This is the driving gear of a robot's waist. Measure everything from the motor's mounting face, along its shaft.

The shaft is 22 mm in diameter with a 6 mm key. It has a shoulder at 10 mm and ends at 57, where there is an M6 thread. The driven gear has module 2, 82 teeth at 20°, each 0.1 mm thin, and lies between 72 and 88 mm. The axes are 107 mm apart. The gear case leaves a 66 mm bore round the shaft, through which shaft and pinion go in together, and its floor is at 101 mm. A screw and washer at the pinion's end need 9 mm of that.

Peak torque is 20.5 N m, reversing all day at up to 2,600 rpm in grease. Play must stay small, because it shows at the robot's hand. Yearly need: 300.

At 107 mm centres and module 2 the pair has 107 teeth, so the pinion has 25. Its tip diameter of 54 mm passes the 66 mm bore.

The driven gear lies beyond the shaft's end, so the pinion is a sleeve 80 mm long, from the shoulder at 10 to 90. The teeth fill its last 20 mm and overlap the gear by 2 mm at each side. The plain hub is 40 mm in diameter, below the 45 mm root, so the hob can run out over it.

Peak tooth force is 20.5 / 0.025 = 820 N, about 75 MPa at the root. Wear matters more than strength, so it is 16MnCr5 with case-hardened teeth. The bore is ground last to run true. A keyway broached right through leaves 8.7 mm under the teeth. The teeth are 0.1 mm thin, which gives 0.2 mm of play in the pair.

CAD program (CadQuery, mm):

```python
"""Waist pinion. z = 0 is its end at the shaft's shoulder, 10 mm from the motor's mounting face; z runs away from the motor."""

import math
import cadquery as cq

GEAR_MODULE = 2
PINION_TEETH = 25
BACKLASH = 0.1
PINION_LONG, PINION_FACE, PINION_HUB = 80, 20, 40
SERVO_1300_SHAFT = 22


def polar(r, angle):
    return r * math.cos(math.radians(angle)), r * math.sin(math.radians(angle))


def spur_outline(teeth):
    """Involute teeth of 20 degrees; the first is centred on x."""
    pitch = GEAR_MODULE * teeth / 2
    base, tip, root = pitch * math.cos(math.radians(20)), pitch + GEAR_MODULE, pitch - 1.25 * GEAR_MODULE

    def half(r):
        roll = math.acos(min(base / r, 1))
        return math.degrees((math.pi * GEAR_MODULE - 2 * BACKLASH) / 4 / pitch + math.tan(math.radians(20)) - math.radians(20) - math.tan(roll) + roll)

    start = max(base, root)
    middle = (start + tip) / 2
    outline = cq.Workplane("XY").moveTo(*polar(root, -half(start)))
    for a in (360 * k / teeth for k in range(teeth)):
        if root < start:
            outline = outline.lineTo(*polar(start, a - half(start)))
        outline = (
            outline
            .threePointArc(polar(middle, a - half(middle)), polar(tip, a - half(tip)))
            .threePointArc(polar(tip, a), polar(tip, a + half(tip)))
            .threePointArc(polar(middle, a + half(middle)), polar(start, a + half(start)))
        )
        if root < start:
            outline = outline.lineTo(*polar(root, a + half(start)))
        outline = outline.threePointArc(polar(root, a + 180 / teeth), polar(root, a + 360 / teeth - half(start)))
    return outline.close()


KEYS = {45: (6, 1.8), 22: (6, 2.8), 19: (6, 2.8), 14: (5, 2.3), 10: (3, 1.4)}  # for each shaft diameter, the key's width and its depth in the hub: DIN 6885, but for a narrower and lower key at 45


def keyed_bore(d, low, high):
    wide, deep = KEYS[d]
    keyway = cq.Workplane("XY", origin=(0, 0, low)).box(d / 2 + deep, wide, high - low, centered=(False, True, False))
    return cq.Workplane("XY", origin=(0, 0, low)).circle(d / 2).extrude(high - low).union(keyway)


hub = cq.Workplane("XY").circle(PINION_HUB / 2).extrude(PINION_LONG - PINION_FACE)
gear = spur_outline(PINION_TEETH).extrude(PINION_FACE).translate((0, 0, PINION_LONG - PINION_FACE))
pinion = hub.union(gear).cut(keyed_bore(SERVO_1300_SHAFT, 0, PINION_LONG))

result = pinion
```
